- Leads natural gas, 8.2 slm with a little dry air, from an igniter's block into a burner pipe, and forms one side of its spark gap. The tip stands in the flame, at an estimated 600 °C.
- Datum: the block's face, z = 0, with the burner at negative z.
- Block: M16 × 1 thread, 12 mm deep.
- Boss on the burner pipe: bore 20 mm from z −1 to −32. It must centre the part.
- The lip must stand at z −54.
- An electrode 3 mm thick runs down the middle. Its disc, 10 mm across, ends up 2.5 mm beyond the lip and is put in and taken out through the part.
- The 7 kV spark must jump from disc to lip and nowhere else.
- Changed with hand tools once the block is off.
- 200 a year, two to a unit.

Two sizes fix the bore. The electrode's 10 mm disc has to pass, and the bare 3 mm rod must keep further from the wall than the disc does from the lip. At 11 mm the disc clears by 0.5 mm and the rod by 4 mm, against a gap of about 2.5 mm, so the spark jumps at the lip.

Gas leaves at 137 cm³/s / 0.88 cm² = 1.6 m/s, faster than the 0.4 m/s at which a natural gas flame travels back.

The tube is 14 mm outside, which leaves 3 mm of space round it in the boss. Its tip is chamfered to a thin lip. A collar of 19.8 mm, 8 mm long, fits the boss with 0.1 mm all round and keeps the nozzle central. Two flats on it, 17 mm apart, take a spanner; a full 2 mm rim is left to seat on the block.

I chose 310 because it resists scaling at 600 °C better than 316L. It is turned from bar, with bore, collar, thread and shoulder cut in one chucking so that the spark gap is even.

The model, in OpenSCAD:

```openscad
// Igniter nozzle.

$fn = 96;

NOZZLE_THREAD = [16, 1];
RELIEF = [14.4, 2];  // behind a male thread: diameter, width
EDGE = 0.5;
BOSS_OUT = 80;
IGNITER_BORE = 20;
BURNER_IN = 27;
MICA = 1;
BLOCK_R = BOSS_OUT + MICA;
NOZZLE_D = 14;
NOZZLE_BORE = 11;
NOZZLE_LONG = BLOCK_R - BURNER_IN;
PILOT_D = IGNITER_BORE - 0.2;  // centres the nozzle, and so the spark gap, in the boss
PILOT_LONG = 8;
NOZZLE_STUB = 9;
NOZZLE_FLATS = 17;
NOZZLE_FLAT_Z = -6;
NOZZLE_FLAT_LONG = 8;
eps = 0.01;

// The outside, turned about z: tube, pilot, then the male thread with its relief and its chamfer.
module body() {
    neck = RELIEF[0] / 2;
    wide = RELIEF[1];
    crest = NOZZLE_THREAD[0] / 2;
    lead = 0.8 * NOZZLE_THREAD[1];

    rotate_extrude()
        polygon([
            [0, -NOZZLE_LONG],
            [NOZZLE_D / 2 - 2 * EDGE, -NOZZLE_LONG],
            [NOZZLE_D / 2, 2 * EDGE - NOZZLE_LONG],
            [NOZZLE_D / 2, -PILOT_LONG],
            [PILOT_D / 2 - EDGE, -PILOT_LONG],
            [PILOT_D / 2, EDGE - PILOT_LONG],
            [PILOT_D / 2, 0],
            [neck, 0],
            [neck, wide],
            [crest, wide],
            [crest, NOZZLE_STUB - lead],
            [crest - lead, NOZZLE_STUB],
            [0, NOZZLE_STUB]
        ]);
}

difference() {
    body();

    translate([0, 0, -NOZZLE_LONG - eps])
        cylinder(d = NOZZLE_BORE, h = NOZZLE_LONG + NOZZLE_STUB + 2 * eps);

    // spanner flats
    for (side = [-1, 1])
        translate([side * (NOZZLE_FLATS + NOZZLE_D) / 2, 0, NOZZLE_FLAT_Z])
            cube([NOZZLE_D, NOZZLE_D, NOZZLE_FLAT_LONG], center = true);
}
```
